- Turns a robot's turret through ±150 degrees, pulled by a 1 mm wire rope. In air; 300 a year.
- Datum: top of the drum's web, shaft axis, key toward +x.
- Shaft 45 with a 5 mm key; a bearing's inner ring (45 to 52.4) at +19.5; a lock nut 65 across at -10. Round the shaft, a fixed bore of 62 ends at +15.
- Capstan: axis 87 away, toward -x at mid-travel, barrel 25 across from -3 to -23, rope on a 25.4 circle. Ratio about 5.5.
- Rope ends: a 4 × 5 barrel nipple, and an M3 stud held by a block 15 × 8 × 14 that needs spanner access. The block hangs from two countersunk M3 screws, 9.4 apart along its 15, and the stud lies 10 below its top. Pull 340 N.
- Below: a hanger, 90 pilot, face at -10, six M4 screws on an 80 circle, the first at 30 degrees.
- On top: a home flag with two M3 screws at radius 38.7, 7 apart, at 180 degrees; a 6 mm stop pin at radius 56, 145 degrees.

Ratio sets the rim: 5.5 × 25.4 is 140, so the rope lies on a 139 surface. Lips of 143 keep it on and pass the capstan by 3.

The drum is a cup turned from 6061, with a broached keyway. Its rim is 27 high, because the rope leaves at one level and returns at a lower one. The web is 11.5 thick and holds the nipple in solid metal, the hanger's threads and the stop pin. The stud and its block lie inside the cup, reached through a window in the rim. Both rope ends leave the rim over a radius of 16, so the rope is never kinked. A notch 12 wide in the rim's lower edge lets a spanner reach the stud's nuts.

The hub is 58 across, 2 clear of the fixed bore. It ends in a nose of 52 that presses on the bearing's inner ring only. A recess 1.5 deep centres the hanger at 90.

CAD program (build123d, mm):

```python
"""Rotation drum."""

import math
from build123d import *

def polar(r, angle, centre=(0, 0)):
    return (centre[0] + r * math.cos(math.radians(angle)), centre[1] + r * math.sin(math.radians(angle)))


def circle_of(r, count, start=0):
    return [polar(r, start + k * 360 / count) for k in range(count)]


def swung(point, angle):
    return polar(point[1], angle + 90, polar(point[0], angle))


PRESS = 0.02
LEAD = 0.5                              # lead-in chamfers
PITCH = {2.5: 0.45, 3: 0.5, 4: 0.7, 5: 0.8, 6: 1}
CLEAR = {2.5: 2.9, 3: 3.4, 4: 4.5, 5: 5.5, 6: 6.6}
FLAT_HEAD = 2.24
KEY_W = 5
KEY_IN_HUB = 2.3
B6909 = (45, 68, 12)
FLANGE_T = 28
SPIGOT = 2
OUTER_POLE = dict(d=B6909[1], land=53, length=26.5, rim=62, ring=(64, 2.5), groove=3.15)
OUTER_MAGNET = (56, 67.8, 8)
STACK_PLAY = 0.5                        # axial play in the stack between the shaft's two bearings
Z_OUTER_TOP = -FLANGE_T - SPIGOT
Z_OUTER_MAGNET = Z_OUTER_TOP - B6909[2] - OUTER_POLE["length"]
Z_OUTER_END = Z_OUTER_MAGNET - OUTER_MAGNET[2] - OUTER_POLE["length"] - STACK_PLAY - B6909[2]
ROPE_D = 1
ROPE_SLOT, POCKET_PLAY = 1.2, 0.1       # width of the slot that takes the rope under the surface to its nipple, and play of the nipple's pocket
ROTATION_DRUM = dict(d=139, h=27, web=11.5, bore=45, hub=58, top=-135, flag=48, home=180, stop=56, pin=145, anchor=54, turns=9, middle=-13)
DRUM_RIM = 5
DRUM_LIP = 2
DRUM_NOSE_D = 52
DRUM_NOSE_H = 3.5
ANCHOR_X = 12
ANCHOR_SCREW = 4.7
STUD_DEPTH = 10
NIPPLE, NIPPLE_SINK, Z_NIPPLE = (4, 5), 3.2, -4.5           # the barrel on the rope's upper end, and the depth of its slot
STUD_WINDOW, WINDOW_END = 3.5, 100      # through the rim; its floor curves on to that bearing
RIM_BLEND, BLEND_OUT, RIM_CUTTER_D = 16, 0.02, 40           # both ends leave the rim over that radius, which a disc cutter runs out of
SPANNER_NOTCH_X, SPANNER_NOTCH_W, SPANNER_NOTCH_H = -11.5, 12, 8.5      # in the rotation drum's rim, beside the stud's nuts
FLAG_SET = 0.3                          # inward, which centres the straight flag's sweep in its switch
FLAG_SCREWS = [(-9, -3.5), (-9, 3.5)]
STOP_D = 6
HANGER_D = 90
HANGER_SEAT = 1.5
HANGER_SCREWS = circle_of(40, 6, 30)
DOWN = (Align.CENTER, Align.CENTER, Align.MAX)
THROUGH = 70


def above(points, z):
    return Locations(*[(x, y, z) for x, y in points])


def hole(d, depth=THROUGH, lead=0):
    Cylinder(d / 2, depth, align=DOWN, mode=Mode.SUBTRACT)
    if lead:
        Cone(d / 2, d / 2 + lead, lead, align=DOWN, mode=Mode.SUBTRACT)


def tapped(m, depth):
    """A blind thread, drilled two pitches deeper."""
    hole(m, depth)
    hole(m - PITCH[m], depth + 2 * PITCH[m])


def countersunk(m, depth=THROUGH):
    hole(CLEAR[m], depth)
    Cone(CLEAR[m] / 2, FLAT_HEAD * m / 2, (FLAT_HEAD * m - CLEAR[m]) / 2, align=DOWN, mode=Mode.SUBTRACT)


def turned(*corners):
    """A body of revolution about z. Each corner is a diameter, a height and, if it has one, its chamfer."""
    with BuildSketch(Plane.XZ) as section:
        Polygon(*[(c[0] / 2, c[1]) for c in corners], align=None)
        for d, z, size in (c for c in corners if len(c) == 3):
            chamfer(section.vertices().sort_by_distance((d / 2, z, 0))[0], size)
    revolve(section.sketch, Axis.Z)


def slots(points, width, travel, bearing, top, depth):
    with BuildSketch(Plane.XY.offset(top)) as cut:
        with Locations(*points):
            SlotCenterToCenter(travel, width, rotation=bearing)
    extrude(cut.sketch, -depth, mode=Mode.SUBTRACT)


def anchor_screws(drum):
    return [(ANCHOR_X, drum["anchor"] + side * ANCHOR_SCREW) for side in (-1, 1)]


def on_chord(r, y):
    return math.sqrt(r * r - y * y)


def rope_ways(drum):
    """For the nipple's and the stud's end of the rope: the centre of the blend that leads it from the rim onto a chord along x, and the bearing at which it leaves the rim."""
    centres = [(on_chord(drum["d"] / 2 - RIM_BLEND + BLEND_OUT, y), y) for y in (RIM_BLEND + NIPPLE_SINK - drum["d"] / 2, drum["anchor"] - ROPE_D / 2 - RIM_BLEND)]
    return [((x, y), math.degrees(math.atan2(y, x))) for x, y in centres]


def cable_drum(drum, hub, seat=()):
    """A cup with a lipped rim for the rope, open downward, with z = 0 on its web and its keyway toward +x.
    At mid-travel the capstan lies toward -x. The rope runs anticlockwise and downward: from the nipple half a turn round the rim, round the capstan, and half a turn more to the stud."""
    d, h, web, lipped, inside = drum["d"], drum["h"], drum["web"], drum["d"] + 2 * DRUM_LIP, drum["d"] - 2 * DRUM_RIM
    ((upper, first), (lower, last)), path = rope_ways(drum), RIM_BLEND + RIM_CUTTER_D / 2
    turned(*hub, (drum["hub"], 0), (lipped, 0, LEAD), (lipped, -DRUM_LIP), (d, -DRUM_LIP), (d, DRUM_LIP - h), (lipped, DRUM_LIP - h), (lipped, -h, LEAD),
           (inside, -h, LEAD), (inside, -web), *seat)
    Box(drum["bore"] / 2 + KEY_IN_HUB, KEY_W, THROUGH, align=(Align.MIN, Align.CENTER, Align.CENTER), mode=Mode.SUBTRACT)
    with above([polar(drum["stop"], drum["pin"])], 0):
        hole(STOP_D - PRESS, web, 0.3)
    with above([swung((drum["flag"] - FLAG_SET + x, y), drum["home"]) for x, y in FLAG_SCREWS], 0):
        if web > 10:
            tapped(3, 6)
        else:
            hole(3, web)
    with above(anchor_screws(drum), 0):
        countersunk(3, web)
    with BuildSketch(Plane.XY.offset(Z_NIPPLE)) as slot:
        with BuildLine(mode=Mode.PRIVATE) as way:
            Line((0, upper[1] - path), polar(path, -90, upper))
            CenterArc(upper, path, -90, first + 90)
        SlotArc(way.wire(), RIM_CUTTER_D)
    extrude(slot.sketch, ROPE_SLOT / 2, both=True, mode=Mode.SUBTRACT)
    with Locations(Location((0, -d / 2, Z_NIPPLE), (90, 0, 0))):
        hole(NIPPLE[0] + POCKET_PLAY, NIPPLE_SINK + (NIPPLE[1] - ROPE_D) / 2)
    with BuildSketch(Plane.XY.offset(-web - STUD_DEPTH)) as window:
        with BuildLine(mode=Mode.PRIVATE) as way:
            CenterArc(lower, path, last, WINDOW_END - last)
        SlotArc(way.wire(), RIM_CUTTER_D)
    extrude(window.sketch, STUD_WINDOW / 2, both=True, mode=Mode.SUBTRACT)


drum = ROTATION_DRUM
top, seat = Z_OUTER_END - drum["top"], HANGER_SEAT - drum["web"]
with BuildPart() as piece:
    cable_drum(drum, [(drum["bore"], top, LEAD), (DRUM_NOSE_D, top), (DRUM_NOSE_D, top - DRUM_NOSE_H), (drum["hub"], top - DRUM_NOSE_H, LEAD)],
               [(HANGER_D, -drum["web"], LEAD), (HANGER_D, seat), (drum["bore"], seat, LEAD)])
    with above(HANGER_SCREWS, 0):
        hole(4, drum["web"])
    slots([(SPANNER_NOTCH_X, drum["d"] / 2 - DRUM_RIM / 2)], SPANNER_NOTCH_W, SPANNER_NOTCH_W, 90, SPANNER_NOTCH_H - drum["h"], SPANNER_NOTCH_H)

result = piece.part
```
